Each wheel of a pavement robot hangs from a steering drive by a one-sided fork, and that fork is your part. Heights are from the ground; y is outward from the vertical steering axis, which passes through the tyre's middle.

The drive's output face, 66 across, looks down at height 214, with four M6 threads on a 44 circle. The tyre is 200 across and 55 wide. Its hub reaches y -47. The axle lies at height 100; its shoulder stands at y -50, and beyond it come an M16 end with two flats 13 apart and a nut. Suspension begins at y -77, and a 7 mm cable must be held on the inboard side. The fork turns 90° each way, then must meet 8 mm pins at x ±35, y 40 that hang down to height 210.

Load: 650 N up and 300 N sideways at the ground. Wet, salty roads; 1,600 a year.

Between tyre and drive there are only 14 mm, so the top is a flat plate: 10 mm thick, 4 mm clear of the tyre. The same plate bends down inside the wheel as a leg from y -50 to -60. One bent piece needs no joint at the corner. I laser cut it from 5052-H32, which bends well at a 16 mm inside radius and resists salt.

The bending is worst round the top of the leg: 650 x 0.055 + 300 x 0.188 = 92 N m. At 68 x 10 mm that gives 81 MPa, with 83 across the clip's hole just below and nearly 100 inside the bend just above, about half the yield. The width can't grow much, since at 90° its edge stands 2 mm from the stop pin.

The axle hole has two flats, so the plate itself keeps the axle from turning. Four countersunk M6 holes keep the heads out of the tyre's way. An M4 thread high on the leg takes the cable's clip. The end round the steering axis is a half circle.

CAD program (CadQuery, mm):

```python
"""Yoke."""

import cadquery as cq

CLEAR = {2: 2.4, 2.5: 2.9, 3: 3.4, 4: 4.5, 5: 5.5, 6: 6.6, 8: 9}

TYRE_D = 200
AXLE_THREAD = 16
AXLE_FLATS = 13
CLIP_SCREW = (12, 176)
YOKE_T, YOKE_W, YOKE_BEND, YOKE_Y, YOKE_Z, YOKE_FOOT_Z, YOKE_PCD = 10, 68, 16, 50, 204, 80, 44


def bent_strip():
    """The section of a sheet that turns a square corner from the top plate to the leg."""
    inner, outer = -YOKE_Y, -YOKE_Y - YOKE_T
    under, top = YOKE_Z, YOKE_Z + YOKE_T
    bend_y, bend_z = inner + YOKE_BEND, under - YOKE_BEND
    return (
        cq.Workplane("YZ")
        .moveTo(0, under)
        .lineTo(bend_y, under)
        .tangentArcPoint((inner, bend_z), relative=False)
        .lineTo(inner, YOKE_FOOT_Z)
        .lineTo(outer, YOKE_FOOT_Z)
        .lineTo(outer, bend_z)
        .tangentArcPoint((bend_y, top), relative=False)
        .lineTo(0, top)
        .close()
    )


def axle_hole(grow):
    plane = cq.Workplane("XZ", origin=(0, 0, TYRE_D / 2))
    flats = plane.rect(AXLE_FLATS + 2 * grow, 2 * AXLE_THREAD).extrude(100)
    return plane.circle(AXLE_THREAD / 2 + grow).extrude(100).intersect(flats)


def make_yoke():
    """About the steering axis."""
    plate = cq.Workplane("XY", origin=(0, 0, YOKE_Z)).circle(YOKE_W / 2).extrude(YOKE_T)
    return (
        bent_strip()
        .extrude(YOKE_W / 2, both=True)
        .union(plate)
        .cut(axle_hole(0.1))
        .cut(cq.Workplane("XZ").center(*CLIP_SCREW).circle(4 / 2).extrude(100))
        # screws countersunk from the underside of the plate
        .copyWorkplane(cq.Workplane("YX", origin=(0, 0, YOKE_Z)))
        .polarArray(YOKE_PCD / 2, 45, 360, 4)
        .cskHole(CLEAR[6], 13.44, 90)
    )


result = make_yoke()
```
